A throttle servo stands beside a drone engine and moves the carburettor through an upright link. Design what holds it to the engine plate. Datum: the crank's axis for x and y, the plate's top for z.

- The plate has two M4 tapped holes at (-10, -72) and (-10, -108).
- The servo is a standard 40 x 20 mm body that passes through its support. Its centre is at y -90, z 33, with the 40 mm side along y.
- Its ears seat against a face at x 10, looking toward +x, and take M3 screws on 48 x 10 mm.
- The link pulls or pushes vertically at x 27.6: up to 90 N in work, at the ends of its travel, and 180 N if the servo stalls there. Its travel ends short of the carburettor's stops.
- The servo must come off from the +x side without reaching behind.
- Engine vibration, heat and petrol mist.
- 360 a year.

One face on the plate and one upright face for the ears make an angle, so I bend it from 5 mm 5052-H32 with a single 90° bend and an 8 mm inside radius.

The upright is 56 mm wide and 48 mm high, with an opening of 40.6 x 20.6 mm for the body. The M3 holes are tapped in the sheet itself: 5 mm gives ten turns of thread, and nobody has to hold a nut behind the servo. The foot has two 4.5 mm holes, drilled after bending: the bend starts less than 5 mm from them and would pull them oval.

The weak place is beside the opening, where two strips of 7.7 mm also carry the M3 holes. In 3 mm sheet the link's 90 N would act 19 mm from the sheet's middle, which makes about 120 MPa there against a yield of about 190. But the link pulls and pushes throughout each flight, and the fatigue strength is only about 115 MPa, before the threads' notches are counted: the strips could crack in normal work. A stall would double the stress to about 240 MPa and pass the yield. The servo's travel ends before the stops, but a jammed throttle can still stall it, and the upright would then stay bent.

So the sheet is 5 mm thick. The ears' face stays at x 10 and the extra 2 mm go behind it; the foot's screws are 2 mm longer too, M4 x 10 for the plate's 4 mm of thread. The link acts 20.1 mm from the sheet's middle, and the strips see about 46 MPa in work and 92 MPa in a stall. If the threads' notches double the working stress, it comes to about 92 MPa, still below the fatigue strength. A 4 mm sheet would survive the stall, but with the notches its working stress would come to about 140 MPa, which is too much.

The bracket is tumbled and left bare.

The model, in CadQuery:

```python
"""Servo bracket."""

import cadquery as cq

CLEAR = {3: 3.4, 4: 4.5, 5: 5.5, 6: 6.6, 8: 9}  # ISO 273 medium
SADDLE_TOP = 83
ISOLATOR_H = 30
INTAKE_FACE = 52
BED_Z, BED_T = SADDLE_TOP + ISOLATOR_H, 4
BED_TOP = BED_Z + BED_T
REED_L = 28
CARB_L = 40
THROTTLE_Y = -(INTAKE_FACE + REED_L + CARB_L / 2)
SERVO_Z = 150
SERVO_Y, SERVO_FACE, SERVO_HOLES, BRACKET_W, BRACKET_T, BRACKET_R, BRACKET_SCREW = THROTTLE_Y + 10, 10, (24, 5), 56, 5, 8, (-10, 18)  # standard 40 x 20 servo

up = SERVO_Z - BED_TOP
foot_end = BRACKET_SCREW[0] - 9
top = up + 15
inside = SERVO_FACE - BRACKET_T
bend_x, bend_z = inside - BRACKET_R, BRACKET_T + BRACKET_R  # centre of the bend

# Bent sheet
bracket = (
    cq.Workplane("XZ", origin=(0, SERVO_Y, 0))
    .moveTo(foot_end, 0)
    .lineTo(bend_x, 0)
    .tangentArcPoint((SERVO_FACE, bend_z), relative=False)
    .lineTo(SERVO_FACE, top)
    .lineTo(inside, top)
    .lineTo(inside, bend_z)
    .tangentArcPoint((bend_x, BRACKET_T), relative=False)
    .lineTo(foot_end, BRACKET_T)
    .close()
    .extrude(BRACKET_W / 2, both=True)
)

# Servo window and its M3 tapped holes
servo_plane = cq.Plane(origin=(0, SERVO_Y, up), xDir=(0, 1, 0), normal=(1, 0, 0))
window = cq.Workplane(servo_plane).rect(40.6, 20.6).extrude(SERVO_FACE + 1).edges("|X").fillet(0.5)
servo_screws = (
    cq.Workplane(servo_plane)
    .rarray(2 * SERVO_HOLES[0], 2 * SERVO_HOLES[1], 2, 2)
    .circle(3 / 2)
    .extrude(SERVO_FACE + 1)
)

# Clearance holes in the foot
bracket_screws = (
    cq.Workplane("XY", origin=(BRACKET_SCREW[0], SERVO_Y, -1))
    .pushPoints([(0, BRACKET_SCREW[1]), (0, -BRACKET_SCREW[1])])
    .circle(CLEAR[4] / 2)
    .extrude(BRACKET_T + 2)
)

result = bracket.cut(window).cut(servo_screws).cut(bracket_screws)
```
